Each guitar pickup is built on a plate that also hangs it in the body; we need 40,000 a year. Use the centre of the plate's top face as origin, y along the pickup, z up.

On top lie a bar magnet in the middle and a steel bar at x = -9.25. Six M2.5 pole screws pass down through that bar at y = ±5.2, ±15.6 and ±26, and reach z = -5.5. Two coils stand above, held from below by 2.2 mm screws at x = ±9.25, y = ±20.8. The coils end at y = ±34.

Two M2.5 screws come down at x = 0, y = ±38.5 to z = -13.7 and set the height over 4 mm. A spring 5 mm in diameter and 12 mm long surrounds each, from z = 4 down. The pocket is 40 × 72 mm, with ends 16 mm wide out to y = ±44.5, and its floor is at z = -19. The plate must not short the magnet, and a ground wire is soldered to it.

Plain steel would short the magnet, and aluminium won't take solder easily. Nickel silver is non-magnetic and solders well, so I stamp the plate from 1.5 mm strip in a progressive die.

The deck is 36 × 59 mm and fits the pocket with 2 mm at each side. At each end a leg 12 mm wide drops 8 mm and turns outward into a foot that ends at y = ±42.5. The drop puts the foot's top at z = -8, exactly 12 mm below the upper end of the spring. The legs bend between the two rows of holes, so no deck hole lies in line with a bend.

The feet are tapped M2.5. In 1.5 mm of sheet that is only three turns of thread, so a collar 1 mm high is drawn out below and makes it 2.5 mm, or five and a half turns. The deck has six 3 mm holes that clear the pole screws and four of 2.4 mm for the coil screws.

CAD program (FreeCAD, mm):

```python
"""Baseplate."""

import FreeCAD as App
import Part
from FreeCAD import Vector

POLE_PITCH = 10.4
PICKUP_SCREW_Y = 38.5
POLE_ROW = 9.25
BASE_W, BASE_L, BASE_T, BASE_CORNER, BEND_R = 36, 59, 1.5, 3, 1.5
LEG_W, LEG_Y, LEG_DROP, FOOT_END, COLLAR_H = 12, 32, 8, 42.5, 1
BOBBIN_SCREW_Y = POLE_PITCH * 2


def row(pitch):
    """The y of the six pole screws, from +y to -y."""
    return [(2.5 - k) * pitch for k in range(6)]


def rounded_block(width, length):
    """A tall block below z = 0, centred in x and y, with round corners."""
    block = Part.makeBox(width, length, 2 * LEG_DROP, Vector(-width / 2, -length / 2, -2 * LEG_DROP))
    uprights = [e for e in block.Edges if e.BoundBox.ZLength > LEG_DROP]
    return block.makeFillet(BASE_CORNER, uprights)


BASE_HOLES = [(-POLE_ROW, y, 3) for y in row(POLE_PITCH)] + [(i * POLE_ROW, j * BOBBIN_SCREW_Y, 2.4) for i in (1, -1) for j in (1, -1)]
FEET = [(0, side * PICKUP_SCREW_Y) for side in (1, -1)]

# the bent strip, seen from the side
leg_in, leg_out = LEG_Y - BASE_T / 2, LEG_Y + BASE_T / 2
half = [
    (leg_out, 0),
    (leg_out, -LEG_DROP),
    (FOOT_END, -LEG_DROP),
    (FOOT_END, -LEG_DROP - BASE_T),
    (leg_in, -LEG_DROP - BASE_T),
    (leg_in, -BASE_T),
]
profile = half + [(-y, z) for y, z in reversed(half)]
points = [Vector(-BASE_W / 2, y, z) for y, z in profile]
plate = Part.Face(Part.makePolygon(points + points[:1])).extrude(Vector(BASE_W, 0, 0))
for side in (1, -1):
    for y, z, r in [
        (leg_out, 0, BEND_R + BASE_T),
        (leg_in, -BASE_T, BEND_R),
        (leg_out, -LEG_DROP, BEND_R),
        (leg_in, -LEG_DROP - BASE_T, BEND_R + BASE_T),
    ]:
        corner = Vector(0, side * y, z)
        bend = min(plate.Edges, key=lambda e: e.CenterOfMass.distanceToPoint(corner))
        plate = plate.makeFillet(r, [bend])

# the outline, seen from above
base = rounded_block(BASE_W, BASE_L)
legs = rounded_block(LEG_W, 2 * FOOT_END)
plate = plate.common(base.fuse(legs).removeSplitter())

# collars, drawn out of the feet
collars = [
    Part.makeCylinder((2.5 + BASE_T) / 2, COLLAR_H, Vector(x, y, -LEG_DROP - BASE_T - COLLAR_H))
    for x, y in FEET
]
plate = plate.multiFuse(collars)

holes = [
    Part.makeCylinder(d / 2, 3 * LEG_DROP, Vector(x, y, -2 * LEG_DROP))
    for x, y, d in BASE_HOLES + [(x, y, 2.5) for x, y in FEET]  # the feet are tapped M2.5
]
plate = plate.cut(holes)

result = plate.removeSplitter()
Part.show(result)
```
